- Holds a welding cable well clear of a robot's turret, so that the cable's loose bow over the shoulder can open sideways as the arm folds down.
- Stands on a flat steel cover. Datum: the cover's face, directly under the cable saddle's centre.
- Cover: two M4 threads at x −44, y ±6.
- Saddle: bought, 16 mm wide, seated 66 mm above the cover, on two M4 screws at x ±18.5, y 0. The cable's centre lies 11 mm above that seat and runs along y.
- Allow 50 N at the cable in any direction, repeated with every move of the arm.
- Spatter and knocks from fixtures.
- One per robot, 1,500 a year.

A straight strip folded twice into a Z gives a foot, a riser and a shelf with no weld. I make it 24 mm wide from 4 mm S355.

The cable lies about 75 mm above the foot and 44 mm to the side of its holes. The worst pull slants up and back over the foot, square to the line from holes to cable, with a lever of √(44² + 75²) = 87 mm. The weakest section runs through the foot's two holes: 50 N × 87 mm on (24 − 9) × 4² / 6 = 40 mm³ gives about 109 MPa, low enough for steel that is loaded at every cycle. In 2 mm sheet the stress would be four times that.

Inside bend radii equal the 4 mm thickness. The riser starts 14 mm from the foot's holes, which leaves room for screw heads and a key. The foot has two 4.5 mm holes. The shelf is tapped M4, so the saddle comes off from outside without a nut. The laser cuts the outline and the foot's holes only. The bend starts 3.5 mm from the centre of one of the shelf's holes and would pull it out of round, so both are drilled 3.3 mm and tapped after folding. Then the bracket is tumbled, and powder-coated with its threads plugged.

CAD program (build123d, mm):

```python
"""Turret bracket."""

import math
from build123d import *

CUT = Mode.SUBTRACT
WAYS = {"+X": Vector(1, 0, 0), "-X": Vector(-1, 0, 0), "+Y": Vector(0, 1, 0), "-Y": Vector(0, -1, 0), "+Z": Vector(0, 0, 1), "-Z": Vector(0, 0, -1)}


def polar(radius, angle, u=0, v=0):
    return u + radius * math.cos(math.radians(angle)), v + radius * math.sin(math.radians(angle))


def ring(count, radius, start=0, u=0, v=0):
    return [polar(radius, start + 360 * k / count, u, v) for k in range(count)]


CLEAR = {3: 3.4, 4: 4.5, 5: 5.5, 6: 6.6, 8: 9, 10: 11, 12: 13.5, 16: 18}
LINER_D = 23
SADDLE_EAR = 7
SADDLE_SCREWS = ring(2, LINER_D / 2 + SADDLE_EAR)
CLAMP_SHEET = 4
CLAMP_WIDTH = 24
TURRET_CLAMP_RISE = 66  # from the cover to the saddle's seat: far enough out for the cable's bow to wind open as the arm folds down
CLAMP_FOOT, CLAMP_STEP, CLAMP_END = -52, -30, 27
CLAMP_FOOT_SCREWS = [(-44, -6), (-44, 6)]


def spot(way, at, u=0, v=0):
    return Vector({"X": (at, u, v), "Y": (u, at, v), "Z": (u, v, at)}[way[1]])


def facing(way, at, u=0, v=0, turn=0):
    """A place whose z points along way and whose x points along u."""
    return Plane(spot(way, at, u, v), x_dir=spot(way, 0, 1, 0), z_dir=WAYS[way]).location * Rot(0, 0, turn)


def corner_points(outline):
    """For each corner of an outline: its point, or the start, middle and end of its arc."""
    for before, (u, v, radius), after in zip([outline[-1], *outline], outline, [*outline[1:], outline[0]]):
        corner = Vector(u, v)
        a, b = (Vector(*before[:2]) - corner).normalized(), (Vector(*after[:2]) - corner).normalized()
        half = math.acos(max(a.dot(b), -1)) / 2
        leg = radius / math.tan(half)
        yield [corner + a * leg, corner + (a + b).normalized() * (radius / math.sin(half) - radius), corner + b * leg] if radius else [corner]


def sketch(way, at, outline):
    """The face inside an outline, looking along way."""
    corners = [[spot(way, at, p.X, p.Y) for p in corner] for corner in corner_points(outline)]
    edges = []
    for corner, following in zip(corners, [*corners[1:], corners[0]]):
        edges += [Edge.make_three_point_arc(*corner)] if len(corner) == 3 else []
        edges.append(Edge.make_line(corner[-1], following[0]))
    face = Face(Wire(edges))
    return face if face.normal_at().dot(WAYS[way]) > 0 else -face


def disc(way, at, d, u=0, v=0):
    return Face(Wire.make_circle(d / 2, Plane(facing(way, at, u, v))))


def holes(way, at, spots, d, depth):
    extrude([disc(way, at, d, *s) for s in spots], -depth, mode=CUT)


rise = TURRET_CLAMP_RISE

t = CLAMP_SHEET
with BuildPart() as bracket:
    extrude(sketch("-Y", 0, [(CLAMP_FOOT, 0, 0), (CLAMP_STEP + t, 0, 2 * t), (CLAMP_STEP + t, rise - t, t), (CLAMP_END, rise - t, 0),
                             (CLAMP_END, rise, 0), (CLAMP_STEP, rise, 2 * t), (CLAMP_STEP, t, t), (CLAMP_FOOT, t, 0)]), CLAMP_WIDTH / 2, both=True)
    holes("+Z", t, CLAMP_FOOT_SCREWS, CLEAR[4], t)
    holes("+Z", rise, SADDLE_SCREWS, 4, t)

result = bracket.part
```
